A 100 W radio-frequency amplifier, built 300 times a year, needs a base that carries its parts above the case floor and gives their heat to air blown along it by an 80 mm fan. From the circuit board's centre, x to the right and y towards the fan, M3 screws from above hold the board at (±40, −44), (0, −44) and (±40, 30), a 45 × 31.75 mm copper spreader at (±16, 20) and (±16, 36), the transistor on it at (0, 32) and a thermal switch at (−24, 60) and (0, 60), while M3 screws through the floor come up at (±46.5, −30) and (±46.5, 50). The transistor loses up to 85 W in 40 C air, the base must stay below 65 C, and there is room for 55 mm to each side, from y = −54 to 78, and 60 mm above the floor.

With 25 C between base and air, 85 W needs a large surface and forced flow. The part is sawn 120 mm long from a finned aluminium extrusion, 100 mm wide and 55 mm high, then drilled and tapped.

**Fins.** Ten fins, 46 mm tall, give 10 × 2 × 0.046 × 0.12 = 0.11 m². They must pass 85/(0.11 × 25) = 31 W/m²K. Still air gives about 6, so the fan is essential, and the result is to be tested at 40 C. The fins run along the airflow with gaps of 5.2 mm at the root, widening to 6.2 mm.

**Top.** The 8 mm plate spreads heat from the copper to the outer fins and gives the M3 screws their thread. The fins are at 8 mm pitch, placed so that all twelve holes come out clear of them and can be drilled right through.

**Legs.** A 7 mm leg on each side takes two floor screws, tapped 8 mm deep. The fins end 1 mm above the floor, so the sink rests on its legs, and legs and floor keep the air among the fins.

The part in build123d (millimetres):

```python
"""Heat sink."""

from build123d import *

TAP_DEPTH = 8
LEAD_IN = 3.6  # chamfer of the tapped floor holes, as the screws' countersunk heads reach just through the 1.52 mm floor
RF_BOARD = (100, 100)
SINK_W, SINK_L, SINK_H, SINK_BASE, SINK_LEG = 100, 120, 55, 8, 7
FINS, FIN_PITCH, FIN_ROOT, FIN_TIP, SINK_FOOT_Y = 10, 8, 2.8, 1.8, (-30, 50)
SPREADER_HOLES = [(x, y) for x in (-16, 16) for y in (20, 36)]  # between fins
RF_POSTS = [(-40, -44), (0, -44), (40, -44), (40, 30), (-40, 30)]
FET_AT = (0, 32)
CUTOUT_AT = (-12, 60)
CUTOUT_PITCH = 24
CUTOUT_HOLES = [(CUTOUT_AT[0] + s * CUTOUT_PITCH / 2, CUTOUT_AT[1]) for s in (-1, 1)]
SINK_FEET = [(s * (SINK_W - SINK_LEG) / 2, y) for s in (-1, 1) for y in SINK_FOOT_Y]
CUT, FLIP = Mode.SUBTRACT, Rot(180, 0, 0)


def under(x, y):
    return Pos(x, y, 0) * FLIP


def sink_profile(skim=0):
    with BuildSketch() as profile:
        Rectangle(SINK_W, SINK_H + skim, align=(Align.CENTER, Align.MIN))
        Rectangle(SINK_W - 2 * SINK_LEG, SINK_H - SINK_BASE, align=(Align.CENTER, Align.MIN), mode=CUT)
        with GridLocations(FIN_PITCH, 0, FINS, 1):
            Polygon((-FIN_TIP / 2, 1), (FIN_TIP / 2, 1), (FIN_ROOT / 2, SINK_H - SINK_BASE), (-FIN_ROOT / 2, SINK_H - SINK_BASE), align=None)
        fillet(profile.vertices(), 0.8)
    return profile.sketch


with BuildPart() as sink:
    with BuildSketch(Plane.XZ.offset(RF_BOARD[1] / 2)):
        add(sink_profile())
    extrude(amount=-SINK_L)
    with Locations((0, 0, SINK_H)), Locations(*SPREADER_HOLES, *RF_POSTS, *CUTOUT_HOLES, FET_AT):
        Hole(1.5, SINK_BASE + 1)
    with Locations(*[under(*p) for p in SINK_FEET]):
        CounterSinkHole(1.5, LEAD_IN / 2, TAP_DEPTH, 90)
        Hole(1.25, TAP_DEPTH + 2)

result = sink.part
```
